- Carries the worm in a slow, self-locking drive for an ankle therapy machine. 300 a year.
- Datum: the worm's middle; z toward the motor.
- Tail bearing: bore 8, z = -19 to -14. It must float along the shaft.
- Worm: bore 8, z = -12 to 26, with a 2 × 2 × 14 key centred at z = 17.
- Thrust bearing: bore 8, z = 26 to 37, pressed on.
- Spur gear: bore 8 with a flat 3.3 from the axis, z = 37 to 47.
- Worm, thrust bearing and gear must be clamped together without play.
- Peak loads: 1.9 N m of torque; 1,200 N of thrust either way, acting at 8 mm radius; 440 N radially at the worm's middle.
- Runs in grease at up to about 21 rpm.

One diameter, 8 mm, suits every bore, so the shaft is turned from bar with a single collar. The collar is 10 mm across and ends at z = -12, where the worm rests on it. An M4 screw in the other end clamps worm, bearing and gear against it. The shaft stops at 46.5 mm, half a millimetre short of the gear's face, so the screw's washer presses on the gear and not on the shaft.

The collar's other side stands 0.3 mm off the tail bearing, and the tail is 0.01 mm under size. It can slide there, so the thrust stays in the bearing meant for it.

With bearings 48 mm apart, the tooth forces bend the shaft with about 11 N m. If the worm gave no help, 8 mm would see 220 MPa. I therefore use quenched and tempered 42CrMo4. The key carries 1.9 / 0.004 = 475 N in a seat 1.2 mm deep. Key seat and flat are milled after turning.

The model, in FreeCAD:

```python
"""Worm shaft. Its end screw clamps worm, thrust bearing and spur gear against the collar."""

import FreeCAD as App
import Part
from FreeCAD import Vector

WORM_BORE = 8
WORM_ENDS, WORM_THREAD, WORM_SEATS, WORM_FLAT = (-19, 46.5), 12, (-14, 26), 3.3
KEY_W, KEY_LENGTH, KEY_AT, KEY_DEPTH = 2, 14, 17, 1.2  # DIN 6885 A
CASE_END = 37
TAP_DRILL = {3: 2.5, 4: 3.3, 5: 4.2, 6: 5, 8: 6.8}


def turned(profile):
    """A solid of revolution about z through points (radius, z)."""
    points = [Vector(r, 0, z) for r, z in profile]
    face = Part.Face(Part.makePolygon(points + points[:1]))
    return face.revolve(Vector(0, 0, 0), Vector(0, 0, 1), 360)


def tapped(d, thread, depth):
    """A blind tapped hole below z = 0."""
    core = TAP_DRILL[d] / 2
    return turned([(0, 0), (d / 2, 0), (d / 2, -thread), (core, -thread), (core, -depth), (0, -depth - 0.6 * core)])


WORM_SHAFT_R, TAIL_R, WORM_COLLAR = WORM_BORE / 2, WORM_BORE / 2 - 0.005, (5, WORM_SEATS[0] + 0.3)  # the tail slides in its bearing
WORM_SHAFT_PROFILE = [(0, WORM_ENDS[0]), (TAIL_R - 0.4, WORM_ENDS[0]), (TAIL_R, WORM_ENDS[0] + 0.4), (TAIL_R, WORM_COLLAR[1]), WORM_COLLAR, (WORM_COLLAR[0], -WORM_THREAD),
                      (WORM_SHAFT_R, -WORM_THREAD), (WORM_SHAFT_R, WORM_ENDS[1] - 0.4), (WORM_SHAFT_R - 0.4, WORM_ENDS[1]), (0, WORM_ENDS[1])]
WORM_END_THREAD, WORM_FLAT_START = (9, 12), CASE_END - 0.5


def key_seat():
    x, r = WORM_SHAFT_R - KEY_DEPTH, KEY_W / 2
    low, high = KEY_AT - KEY_LENGTH / 2, KEY_AT + KEY_LENGTH / 2
    a, b = Vector(x, -r, low + r), Vector(x, r, low + r)
    c, d = Vector(x, r, high - r), Vector(x, -r, high - r)
    edges = [
        Part.Arc(a, Vector(x, 0, low), b).toShape(),
        Part.LineSegment(b, c).toShape(),
        Part.Arc(c, Vector(x, 0, high), d).toShape(),
        Part.LineSegment(d, a).toShape(),
    ]
    return Part.Face(Part.Wire(edges))


shaft = turned(WORM_SHAFT_PROFILE).rotated(Vector(0, 0, 0), Vector(0, 0, 1), 90)
shaft = shaft.cut(key_seat().extrude(Vector(KEY_W, 0, 0)))
shaft = shaft.cut(Part.makeBox(2, 8, 12, Vector(WORM_FLAT, -4, WORM_FLAT_START)))
shaft = shaft.cut(tapped(4, *WORM_END_THREAD).translated(Vector(0, 0, WORM_ENDS[1])))

result = shaft
Part.show(result)
```
